A thin plastic hopper with 50 kg of granules hangs by a ledge on each side between a drone's rails. Each ledge rests on only two pegs, and needs something under it to spread the load.

Datum: y = 0 at the hopper's side wall, z = 0 at the ledge's underside.

- The wall is upright to z = −10, then slopes outward by 32° to meet the ledge. The ledge reaches y = 48. The plastic is 3 mm thick.
- Pegs, with 24 mm flanges, come up from below at y = 23, 210 mm apart. They screw into M5 blind rivet nuts in 7 mm holes; the nuts grip 3 to 5.5 mm in all.
- M4 screws into two tie rods cross the wall at z = −60, also 210 mm apart.
- The rail's inner face is at y = 7.1, its top at z = −18.
- Landing at 2 g: 490 N a side.
- 600 a year; fertiliser, washing.

The rivet nut grips 5.5 mm at most and the plastic takes 3, so the sheet may be 2.5 mm. I use 2.28 mm.

A flat strip under the ledge would fail. Between the pegs the bending is about 10.8 N·m, and a strip 29 mm wide has a modulus of only 25 mm³: some 430 MPa. So the sheet also runs down the wall to z = −70. That upright leg carries the bending on edge at about 8 MPa, and it keeps the plastic off the rail with almost 5 mm to spare. The ties hold its foot, so the ledge's load cannot tilt it.

Two bends, 32° and 58°, follow the hopper's slope. The flange ends at y = 35, just covering the pegs' flanges, and the piece is 244 mm long, 17 mm past each peg's axis. It is laser cut from 5052-H32, bent and anodised.

The part in build123d (millimetres):

```python
"""Hopper bearer. Carries the ledge along its whole length on two pegs. Its leg holds the wall off the rail, and the ties keep it from tilting.
Drawn at its place in the drone in y and z only: the brief's y = 0 is y = 152 here, and its z = 0 is z = 605.44. x = 0 is midway between the pegs."""

import math
from build123d import *

ARM_Z = 557  # middle of the frame and axis of the open arms
CLEAR = {3: 3.4, 4: 4.5, 5: 5.5, 6: 6.6, 8: 9.0}  # ISO 273 medium
BOX_H = 60.325
RAIL_Y = 175
CELL_X = (-140, 70)
CELL_H = 13
PEG_FLANGE = (24, 3)
RIVET_NUTS = {4: (6, 9, 10, 4.5), 5: (7, 10, 15, 6.5)}  # by their thread: hole, head, length under it, length of thread
BEARER_T, BEARER_L, BEARER_EDGE, BEARER_FOOT = 2.28, 244, 187, 535  # an angle under each ledge, behind the rail
TIE_Z = 545
HOPPER_LEDGE = ARM_Z + BOX_H / 2 + CELL_H + PEG_FLANGE[1] + BEARER_T
HOPPER_SIDE = 152
HAUNCH_Z = HOPPER_LEDGE - 10
HAUNCH_ANGLE = 32
BASE = (Align.CENTER, Align.CENTER, Align.MIN)
Y = Vector(0, 1, 0)
Z = Vector(0, 0, 1)


def both(*values):
    return [side * value for value in values for side in (-1, 1)]


def at(point, way):
    """A place whose z points along way."""
    return Plane(Vector(point), z_dir=Vector(way)).location


def rod(points, way, d, length, mode=Mode.ADD):
    """A cylinder from a point, or from each of a list, along way."""
    with Locations(*[at(p, way) for p in (points if isinstance(points, list) else [points])]):
        Cylinder(d / 2, length, align=BASE, mode=mode)


def bore(points, way, d, depth):
    rod(points, way, d, depth, Mode.SUBTRACT)


def outline(points, plane=Plane.XY):
    """A sketch through (x, y) or (x, y, corner radius)."""
    corners = [tuple(p)[:2] for p in points]
    area = sum(a[0] * b[1] - b[0] * a[1] for a, b in zip(corners, corners[1:] + corners[:1]))
    with BuildSketch(plane) as sketch:
        Polygon(*(corners if area > 0 else corners[::-1]), align=None)
        for p in points:
            if isinstance(p, tuple) and len(p) == 3:
                fillet(sketch.vertices().sort_by_distance(p[:2])[0], p[2])
    return sketch.sketch


def bearer_corners(t=0.0):
    """The face that lies against the hopper, or t further out, in y and z: up the wall, along the haunch and under the ledge."""
    slope, (low, high) = math.tan(math.radians(HAUNCH_ANGLE)), (t * math.tan(math.radians(bend / 2)) for bend in (HAUNCH_ANGLE, 90 - HAUNCH_ANGLE))
    return [(HOPPER_SIDE + t, BEARER_FOOT), (HOPPER_SIDE + t, HAUNCH_Z - low), (HOPPER_SIDE + (HOPPER_LEDGE - HAUNCH_Z) * slope + high, HOPPER_LEDGE - t), (BEARER_EDGE, HOPPER_LEDGE - t)]


def bent(points, r):
    return [points[0], *[(*p, r) for p in points[1:-1]], points[-1]]


t, pegs = BEARER_T, both((CELL_X[1] - CELL_X[0]) / 2)
with BuildPart() as bearer:
    extrude(outline(bent(bearer_corners(), 2.5 * t) + bent(bearer_corners(t), 1.5 * t)[::-1], Plane.YZ), amount=BEARER_L / 2, both=True)
    bore([(x, RAIL_Y, HOPPER_LEDGE) for x in pegs], -Z, RIVET_NUTS[5][0], t)
    bore([(x, HOPPER_SIDE, TIE_Z) for x in pegs], Y, CLEAR[4], t)

result = bearer.part
```
